Front window mount for a small daylight camera that works outdoors in light rain. Measure forward along the line of sight.

The window is a round glass meniscus, 25 mm across and 3 thick, whose middle bulges 1.8 mm ahead of its rim. The housing's front wall is 2 mm thick with its outer face at 44, and has a 29.5 mm hole. The housing splits in a plane through the line of sight, and its halves close over your part in sealant. The camera's own lens ends at 39. From that point on the axis the view must be free to 35° on every side. The glass has no cover in transport, so a flat surface laid against the front mustn't touch it. Stray reflections spoil the picture. Quantity: 50 a year.

The split housing can hold a ring by its wall, so no screws are needed. I turn the ring from 6061 with a groove 29 mm across and 2.3 mm wide, which takes the 2 mm wall and its sealant. The front flange is 36 mm across and covers the hole's edge; the rear one is 33 mm.

The glass goes in from behind, into a 25.1 mm bore with room for adhesive, and stops against a ledge 1 mm wide at 51. Water or a push from outside then presses on the bond, but a knock from inside can't push the glass out.

The nose ends at 56. The bulge reaches 52.8, so it lies 3.2 mm back and a flat surface can't touch it. The mouth opens from 23 to 27 mm, and at the nose the free view is atan(13.5 / 17) = 38°. Black anodising keeps reflections down.

CAD program (CadQuery, mm):

```python
"""Day bezel."""

import cadquery as cq

BOND = 0.1
CAMERA_FRONT = -44
CAMERA_WALL = 2
DAY_BEZEL = 36
DAY_BARREL = 31
DAY_NECK = 29
DAY_GLASS = 25
DAY_NOSE = -56
DAY_SEAT = -51
BEZEL_REAR = -40


def bezel(face, outside, neck, glass, seat, nose, mouth):
    """Profile of a lens bezel, with z forward along the line of sight. Places are given with a minus sign: the groove takes the housing's wall, whose outside lies at z = -face."""
    wall = -face - CAMERA_WALL - 0.3
    return [(glass / 2 - 1, -seat), (glass / 2 - 1, 0.8 - seat), (mouth / 2, -nose), *outside, (neck / 2, -face), (neck / 2, wall), (neck / 2 + 2, wall), (neck / 2 + 2, -BEZEL_REAR), ((glass + BOND) / 2, -BEZEL_REAR), ((glass + BOND) / 2, -seat)]


DAY_BEZEL_PROFILE = bezel(CAMERA_FRONT, [(DAY_BARREL / 2 - 0.6, -DAY_NOSE), (DAY_BARREL / 2, -DAY_NOSE - 0.6), (DAY_BARREL / 2, 3 - CAMERA_FRONT), (DAY_BEZEL / 2 - 0.6, 3 - CAMERA_FRONT), (DAY_BEZEL / 2, 2.4 - CAMERA_FRONT), (DAY_BEZEL / 2, -CAMERA_FRONT)],
                          DAY_NECK, DAY_GLASS, DAY_SEAT, DAY_NOSE, DAY_BARREL - 4)

result = (
    cq.Workplane("XZ")
    .polyline(DAY_BEZEL_PROFILE)
    .close()
    .revolve(360, (0, 0, 0), (0, 1, 0))
)
```
